This part tops a fan's two-shell column and carries the tilting head on an M6 bolt. Datum: bolt axis at mid-width; x sideways, y rearward, z up, in mm.

1. Head's neck: 40 wide, 20 radius, with teeth reaching 23 radius on the +x half.
2. Lug under the neck: x −12 to 0, 9 thick, reaching 31 from the axis. This part stops it at 24° forward and 12° rearward.
3. Pawl: 13 × 11, centred at x 9.7, sliding vertically. Its 46 N spring stands at z −44.8.
4. Column: mouth 49.2 × 41.2, narrowing upward to 48.6; below it a groove, z −52.2 to −48.8, in a room 60 × 49. Two 3.5 mm screws come from behind at x ±14, z −33, from a face at y 20.4.
5. Loads: lasting 151 N bolt squeeze; 3 Nm when tilted by hand.
6. 300,000 a year, indoors.

A lasting 151 N on the bolt would make a soft plastic creep, so the fork is moulded in glass-filled nylon, with cheeks 4.25 mm thick.

The floor between the cheeks lies at z −24, 1 mm clear of the teeth. A window in it stops the lug. Its ends follow from the lug's corner: 31 sin 24° + 4.5 cos 24° = 16.7 mm forward and, at 12°, 10.9 mm rearward. At the rear the corner hangs below the 3.5 mm floor, so that stop comes about a degree late.

Beside the window a well guides the pawl with 0.15 mm of play a side, and its floor carries the spring.

A 54 × 46 × 3 mm flange at the foot is caught in the column's groove and takes the tilting load. The two screws bite into bosses behind. The body under the floor is hollow, which keeps walls even. Slides form the cheeks' faces and the cross holes.

CAD program (FreeCAD, mm):

```python
"""Fork. The tilt bolt draws its cheeks lightly against the neck; its floor has the pawl's well, and a window whose ends stop the tilt."""

import FreeCAD as App
import Part
from FreeCAD import Vector
from math import cos, radians, sin, tan

DRAFT = 0.6
WALL = 2.4
PILOT_L = 2.8
COLUMN_Z = 557
FORK_SCREWS = [(-14, 302), (14, 302)]
TILT_Z = 892
TILT_STEP = 12
TILT_DOWN, TILT_UP = TILT_STEP, 2 * TILT_STEP
NECK_W = 40
NECK_R = 20
FORK_W, FORK_FLOOR, FORK_FOOT, FORK_FLANGE = 48, 24, 52, 3
LUG_T, LUG_W, LUG_L, BOLT_HOLE = 9, 12, 31, 6.4
RATCHET_R = 22
PAWL_X = 9.7
PAWL_W = 13
PAWL_T = 11
PAWL_SEAT = 3.8
PAWL_SPRING_L = 19
PAWL_FLOOR, FORK_BACK = -RATCHET_R - PAWL_SEAT - PAWL_SPRING_L, NECK_R + 0.4
CHEEK = FORK_W / 2 + 0.25
SLOPE = tan(radians(DRAFT))
ORIGIN, X_AXIS, Z_AXIS = Vector(0, 0, 0), Vector(1, 0, 0), Vector(0, 0, 1)


def boss(d, root, tip):
    """A drafted boss or core pin, d across at its tip."""
    length = abs(tip - root)
    return Part.makeCone(d / 2 + SLOPE * length, d / 2, length, Vector(0, 0, root), Vector(0, 0, tip - root))


def pilot(d, mouth, floor):
    """A cored hole for a thread-forming screw, d across where the screw grips."""
    return boss(d - 2 * SLOPE * (abs(floor - mouth) - 4), mouth, floor)


def rib(t, x0, x1, root, tip):
    """A drafted rib along X, t thick at its tip."""
    half = t / 2 + SLOPE * abs(tip - root)
    profile = Part.makePolygon([
        Vector(x0, -half, root),
        Vector(x0, half, root),
        Vector(x0, t / 2, tip),
        Vector(x0, -t / 2, tip),
        Vector(x0, -half, root),
    ])
    return Part.Face(profile).extrude(Vector(x1 - x0, 0, 0))


def rounded(w, h, r, root, tip):
    """A drafted block with rounded corners, w by h at its root."""
    inset = SLOPE * abs(tip - root)
    dx, dy = w / 2 - r, h / 2 - r
    along_x = rib(h - 2 * inset, -dx, dx, root, tip)
    along_y = rib(w - 2 * inset, -dy, dy, root, tip).rotated(ORIGIN, Z_AXIS, 90)
    (low, r_low), (high, r_high) = sorted([(root, r), (tip, r - inset)])
    corner = Part.makeCone(r_low, r_high, high - low, Vector(0, 0, low), Z_AXIS, 90)
    corners = [
        corner.rotated(ORIGIN, Z_AXIS, angle).translated(Vector(x, y, 0))
        for angle, x, y in [(0, dx, dy), (90, -dx, dy), (180, -dx, -dy), (270, dx, -dy)]
    ]
    return along_x.multiFuse([along_y] + corners).removeSplitter()


def pawl_block(grow, top, bottom):
    """The pawl's body, or the well round it, narrowing downward."""
    block = rounded(PAWL_W + 2 * grow, PAWL_T + 2 * grow, 1.5 + grow, top, bottom)
    return block.translated(Vector(PAWL_X, 0, 0))


def fork_pilots():
    """Each screw's hole, and another above it that cores the boss."""
    pin = pilot(PILOT_L + 0.2, FORK_BACK + 1, FORK_BACK - 8).rotated(ORIGIN, X_AXIS, -90)
    return [pin.translated(Vector(x, 0, COLUMN_Z + y + up - TILT_Z)) for x, y in FORK_SCREWS for up in (0, 5)]


ends = [LUG_L * sin(radians(a)) + LUG_T / 2 * cos(radians(a)) for a in (TILT_UP, TILT_DOWN)]

flange_w, flange_h = FORK_W + 6, 2 * NECK_R + 6
fork = Part.makeBox(flange_w, flange_h, FORK_FLANGE, Vector(-flange_w / 2, -flange_h / 2, -FORK_FOOT))
fork = fork.makeFillet(6, [e for e in fork.Edges if abs(e.tangentAt(e.FirstParameter).z) > 0.9])

skirt_root = FORK_FLANGE - FORK_FOOT
skirt = rib(2 * NECK_R + 0.5, -FORK_W, FORK_W, skirt_root, -FORK_FLOOR).common(
    rib(2 * CHEEK, -FORK_W, FORK_W, skirt_root, -FORK_FLOOR).rotated(ORIGIN, Z_AXIS, 90)
)
cheek_sides = Part.makePolygon([
    Vector(-CHEEK, NECK_R, 0),
    Vector(-CHEEK, NECK_R + 0.25, -FORK_FLOOR),
    Vector(-CHEEK, -NECK_R - 0.25, -FORK_FLOOR),
    Vector(-CHEEK, -NECK_R, 0),
])
cheek_top = Part.Arc(
    Vector(-CHEEK, -NECK_R, 0), Vector(-CHEEK, 0, NECK_R), Vector(-CHEEK, NECK_R, 0)
).toShape()
cheeks = Part.Face(Part.Wire(cheek_sides.Edges + [cheek_top])).extrude(Vector(2 * CHEEK, 0, 0))
fork = fork.fuse(skirt).fuse(cheeks)

fork = fork.cut(Part.makeBox(NECK_W, FORK_W, FORK_W, Vector(-NECK_W / 2, -FORK_W / 2, -FORK_FLOOR)))
fork = fork.cut(rounded(FORK_W - 5, 2 * NECK_R - 5, 2, -FORK_FOOT, -FORK_FLOOR - 3.5))

screw_rib = rib(
    7, FORK_BACK - 8.5, NECK_R - 1, -FORK_FLOOR - 1, COLUMN_Z + FORK_SCREWS[0][1] - TILT_Z - 3.7
).rotated(ORIGIN, Z_AXIS, 90)
for x, _ in FORK_SCREWS:
    fork = fork.fuse(screw_rib.translated(Vector(x, 0, 0)))
for pin in fork_pilots():
    fork = fork.cut(pin)

fork = fork.fuse(pawl_block(2.35, -FORK_FLOOR, PAWL_FLOOR - WALL))
fork = fork.cut(pawl_block(0.15, -FORK_FLOOR, PAWL_FLOOR))

fork = fork.cut(
    Part.makeBox(LUG_W + 1, sum(ends), 8, Vector(-LUG_W / 2 - (LUG_W + 1) / 2, -ends[0], -FORK_FLOOR - 4))
)
fork = fork.cut(Part.makeCylinder(BOLT_HOLE / 2, 2 * FORK_W, Vector(-FORK_W, 0, 0), X_AXIS))

result = fork.removeSplitter()
Part.show(result)
```
